- Datum: the point on the left lower rail's axis where its front and rear tubes butt. x is forward, z up.
- The rail is 32 mm tube, level up to x 175, then climbing at 10.5°. This piece hangs below it and ties the two tubes together.
- It carries the track's bracket on its inner face, 3 mm inboard of the axis, by four M10 bolts at (x, z) = (−69, −93), (−15, −97), (71, −103) and (124, −107).
- It carries the mower deck's front lift pivot: an M10 bolt at (178, −52), an M8 at (178, −76), and a 36 × 56 mm backing plate welded inside.
- Loads: 3.8 kN up through the bracket (its twist goes to a rear cross member), at worst from the track's front wheel at x 369, which also tilts the bracket in the plane of this piece. At the pivot, 1 kN fore and aft and 0.3 kN down, 109 mm inboard.
- Room: 10 mm outboard to the track, 80 mm inboard to the lift links. Inboard, the deck rises to z −86.
- Quantity: 300 a year.

One plate can do all three jobs, since the tube joint, the track bracket and the lift pivot lie within 300 mm of each other. It is 6 mm S355, cut by laser and centred under the rail, which puts its inner face at the 3 mm that the bracket needs. Its top edge follows both tubes from x −90 to 208, so the weld bridges their butt joint.

The bracket's 3.8 kN is easy in the plane of the plate: 950 N a bolt on 10 × 6 mm is 16 MPa. From the front wheel it acts 341 mm ahead of the middle of the bolt row, a moment of 1.3 kN·m. If the four bolts took all of that, the front one would carry 5.6 kN more, 6.5 kN in all, or 109 MPa. S355 yields at 355 MPa, so this holds too.

The pivot is harder, because its load acts 109 mm inboard and tries to bend the sheet. The front edge, 30 mm ahead of the pivot, is therefore folded inward into a flange up to 58 mm deep. It reaches 69 mm inboard of the rail's axis, short of the links, and tapers toward its lower end, which stays above the deck. The lower edge follows the bolt row and rises between the bolts.

The model, in CadQuery:

```python
"""Side plate left, in the machine's axes: x forward, y to the left, z up. The brief's datum lies at (0, 434, 346). The carrier is the track's bracket."""

import math
import cadquery as cq


def sin(degrees):
    return math.sin(math.radians(degrees))


def cos(degrees):
    return math.cos(math.radians(degrees))


CLEAR = {8: 9, 10: 11}  # clearance holes
CARRIER_AT = (22, 165)
CARRIER_TILT = 4
CARRIER_UP = 81
CARRIER_BOLTS = (-97, -43, 43, 97)
TUBE_D = 32
RAIL_Y, RAIL_Z = 434, 346
FRONT_KINK = 175
BUMPER_X = 520
BUMPER_Z = 410
BUMPER_SLOPE = math.degrees(math.atan2(BUMPER_Z - RAIL_Z, BUMPER_X - FRONT_KINK))
SIDE_T = 6
SIDE_Y = RAIL_Y - SIDE_T / 2  # the side plates' inner face
UNDER_RAIL = RAIL_Z - TUBE_D / 2
LINK_Z = 294
FRONT_PIVOT_X = 178
LOCK_DROP = 24
BEND_R = 8


def bumper_z(x):
    return RAIL_Z + (x - FRONT_KINK) * math.tan(math.radians(BUMPER_SLOPE))


def on_carrier(u, w):
    """(x, z) of a point u along and w above the carrier's lower row of bolts, which falls with the track."""
    return (CARRIER_AT[0] + u * cos(CARRIER_TILT) + w * sin(CARRIER_TILT), CARRIER_AT[1] - u * sin(CARRIER_TILT) + w * cos(CARRIER_TILT))


bolts = [on_carrier(u, CARRIER_UP) for u in CARRIER_BOLTS]
hem = [(*on_carrier(u, CARRIER_UP + w), r) for u, w, r in ((112, -22, 10), (84, -22, 10), (70, -10, 8), (56, -22, 10), (28, -22, 10), (12, -10, 8), (-12, -10, 8), (-28, -22, 10), (-56, -22, 10), (-70, -10, 8), (-84, -22, 10), (-120, -22, 14))]
front = 208

# the wall, with its holes
rounded = [(front, 250, 10), *hem]
wall = (
    cq.Workplane("XZ", origin=(0, SIDE_Y + SIDE_T, 0))
    .polyline([
        (-90, UNDER_RAIL),
        (FRONT_KINK + 2, UNDER_RAIL - 0.4),
        (front, bumper_z(front) - 16.5),
        *[(x, z) for x, z, r in rounded],
    ])
    .close()
    .pushPoints([*bolts, (FRONT_PIVOT_X, LINK_Z)])
    .circle(CLEAR[10] / 2)
    .pushPoints([(FRONT_PIVOT_X, LINK_Z - LOCK_DROP)])
    .circle(CLEAR[8] / 2)
    .extrude(SIDE_T)
)
for x, z, r in rounded:
    corner = cq.selectors.NearestToPointSelector((x, SIDE_Y + SIDE_T / 2, z))
    wall = wall.edges("|Y").edges(corner).fillet(r)

# the bend at the front edge
bottom, top = 266, UNDER_RAIL - 2
bend_y = SIDE_Y - BEND_R
outer_r = BEND_R + SIDE_T
bend = (
    cq.Workplane("XY", origin=(front, bend_y, bottom))
    .moveTo(0, BEND_R)
    .lineTo(0, outer_r)
    .threePointArc((outer_r * cos(45), outer_r * sin(45)), (outer_r, 0))
    .lineTo(BEND_R, 0)
    .threePointArc((BEND_R * cos(45), BEND_R * sin(45)), (0, BEND_R))
    .close()
    .extrude(top - bottom)
)

# the flange, turned inward
flange_x = front + BEND_R
flange_corners = [(bend_y - 24, bottom, 4), (bend_y - 58, top - 26, 6), (bend_y - 58, top, 6)]
flange = (
    cq.Workplane("YZ", origin=(flange_x, 0, 0))
    .polyline([(bend_y, top), (bend_y, bottom), *[(y, z) for y, z, r in flange_corners]])
    .close()
    .extrude(SIDE_T)
)
for y, z, r in flange_corners:
    corner = cq.selectors.NearestToPointSelector((flange_x + SIDE_T / 2, y, z))
    flange = flange.edges("|X").edges(corner).fillet(r)

result = wall.union(bend).union(flange)
```
